Two hand-turned supports tilt the platform of a lift table by pushing up on a hard steel strip, and either may carry 4 kN. Taking the level strip's underside as datum, each runs in an M20 x 2.5 thread in a fixed boss from 10 to 30 mm below it and must move its tip from 5 mm below to 45 mm above. Two press-in hand grips, 25 mm thick and reaching 45 mm from the axis, have to turn freely at every setting under frame parts that end 107 mm below the datum, while handle springs pass close beneath them when the table is down; 800 a year, in a dusty workshop.

The support must hold its setting without a brake. An M20 x 2.5 thread has a lead angle of 2.5 degrees, well under the friction angle, so it locks itself. At 4 kN it needs about 11 N m, or 160 N on each grip.

The thread is 92 mm long. With the tip 45 mm up, the boss still has its full 20 mm engaged, with 17 mm to spare.

The grips' axis lies 168 mm below the tip. Raised by 45 mm, their tops are 168 - 45 - 12.5 = 110.5 mm below the datum, 3 mm under the frame. Any lower would bring them nearer the springs. They sit in a 12 mm cross hole through a 26 mm hub, milled to 22 mm flats so that their shoulders seat squarely.

The screw is turned from C45 and zinc plated. Its chamfered tip is induction hardened, because it turns under load against the hard strip.

The model, in CadQuery:

```python
"""Tilt screw."""

import cadquery as cq

TILT_D = 20
TILT_HUB = 26
TILT_FLATS = 22
GRIP_PIN = 12
GRIP_Z = -168


def turned(section):
    """A round piece about z, from the corners (diameter, z) of its half section."""
    return (
        cq.Workplane("XZ")
        .polyline([(d / 2, z) for d, z in section])
        .close()
        .revolve(360, (0, 0), (0, 1))
    )


HUB_END = GRIP_Z - 21
HUB_TOP = GRIP_Z + 12
TILT_SCREW = [(0, HUB_END), (TILT_HUB - 4, HUB_END), (TILT_HUB, HUB_END + 2), (TILT_HUB, HUB_TOP), (TILT_D, HUB_TOP), (TILT_D, -2), (TILT_D - 4, 0), (0, 0)]

flats = (
    cq.Workplane("XY", origin=(0, 0, HUB_END))
    .rarray(TILT_FLATS + TILT_HUB, 1, 2, 1)
    .rect(TILT_HUB, TILT_HUB)
    .extrude(HUB_TOP - HUB_END)
)
grip_hole = (
    cq.Workplane("YZ", origin=(0, 0, GRIP_Z))
    .circle(GRIP_PIN / 2)
    .extrude(TILT_HUB, both=True)
)

result = turned(TILT_SCREW).cut(flats).cut(grip_hole)
```
